The main disconnectors of a switchgear cell are worked by hand levers. Wanted is the bar between a lever's pivoting plate and its knob.

- Datum: the lever's pivot, with distances measured along the bar.
- Plate: 6 mm steel, with an open slot from 30 to 75 mm that receives the bar.
- Knob: a 40 mm ball with an M12 thread 21 mm deep. Its flat face sits at 208 mm and its centre at 225 mm. It must tighten against a firm stop.
- A hand pulls with up to 250 N at the knob's centre, in the plane of the plate.
- The bar is gripped near the knob and gets knocked in service; the room is dry.
- Quantity: 800 a year.

The pull bends the bar most where it leaves the plate, 150 mm from the knob's centre. A 14 mm round gives 250 x 150 / (π x 14³ / 32) = 139 MPa, well below the yield of S355.

The same 14 mm leaves a shoulder behind the M12 thread, and the ball tightens against it. The thread is 17 mm long in a hole of 21 mm, so it can't touch bottom first. At the thread's relief, 9.5 mm across, the lever is only 17 mm and the stress about 50 MPa.

Bright bar comes at the right diameter, so the lathe only works its ends. The bar is 195 mm long and fills the plate's slot from its bottom. Welds along 45 mm on both sides hold it, and this steel welds without preheating at such a size. The bar is painted red after welding.

The part in OpenSCAD (millimetres):

```openscad
// Main handle bar.

$fn = 96;

COARSE = 1.75;  // M12
HANDLE_D = 14;
HANDLE_THREAD = 17;
HANDLE_L = 225;

// Corners of a turned profile, from the relief at a shoulder to the axis at the thread's tip.
function threaded_end(d, pitch, shoulder, tip, chamfer = 1) =
    let (
        root = d / 2 - 0.7 * pitch,
        side = tip > shoulder ? 1 : -1,
        relief = shoulder + 2 * pitch * side
    )
    [
        [root, shoulder],
        [root, relief],
        [d / 2, relief],
        [d / 2, tip - chamfer * side],
        [d / 2 - chamfer, tip],
        [0, tip]
    ];

module bar() {
    rotate_extrude()
        polygon(concat(
            [
                [0, 30],
                [HANDLE_D / 2, 30],
                [HANDLE_D / 2, HANDLE_L - HANDLE_THREAD]
            ],
            threaded_end(12, COARSE, HANDLE_L - HANDLE_THREAD, HANDLE_L)
        ));
}

bar();
```
